- It keeps splash and dust out between a robot's folded sheet cover and the flat deck under it.
- Datum: centre of the cover's footprint, 636 x 320 mm.
- The cover stands on inward flanges, 28 mm wide along the sides and 22 mm at the ends, each including a fold of 3 mm outside radius.
- Screws pass at x ±70, ±135, ±285 with y ±146; at x ±306 with y ±118; and at x ±309 with y 0.
- Round each screw lies a metal washer, 10 mm across and 1 mm thick, which sets the gap.
- The cover comes off for service and goes back on the same seal.
- Protection IP54, outdoors. 20 a year.

Folded flanges are never quite flat, and the screws are up to 150 mm apart, so the seal has to be soft. I use closed-cell EPDM sponge, 1.5 mm thick. The washers stop it at 1 mm, a squeeze of one third, however hard the screws are driven.

It is cut as one closed frame, since a joint would be a place to leak. The outside follows the footprint, and the 592 x 264 mm opening follows the inner edges of the flanges, so all the flat of the flanges seals: 25 mm along the sides and 19 mm at the ends. The outermost 3 mm lies under the round of the fold, where the squeeze falls away to nothing.

The 18 holes are 10.2 mm, to clear the washers. The narrowest strip left is 3.9 mm, outside the two holes at x ±309. Only 0.9 mm of it lies under flat flange, so there the 7.9 mm inside the hole does most of the sealing.

The model, in CadQuery:

```python
"""Shell gasket."""

import cadquery as cq

SPONGE = 1.5
LIMITER_D = 10
LIP_SCREWS = [(s * 309, 0) for s in (1, -1)]  # the middle screw of each end
SHELL_X = 318
SHELL_Y = 160
WALL_FLANGE = 28
END_FLANGE = 22
SEAM_Y = 146
WALL_FEET = [(s * x, side * SEAM_Y) for x in (70, 135, 285) for s in (1, -1) for side in (1, -1)]
END_FEET = [(s * 306, side * 118) for s in (1, -1) for side in (1, -1)]


def slab(x, y, t, radius):
    return cq.Workplane("XY").rect(2 * x, 2 * y).extrude(t).edges("|Z").fillet(radius)


x, y = SHELL_X - END_FLANGE, SHELL_Y - WALL_FLANGE
gasket = (
    slab(SHELL_X, SHELL_Y, SPONGE, 2)
    .cut(slab(x, y, SPONGE, 4))
    .faces(">Z")
    .workplane(origin=(0, 0, 0))
    .pushPoints(WALL_FEET + END_FEET + LIP_SCREWS)
    .hole(LIMITER_D + 0.2)
)

result = gasket
```
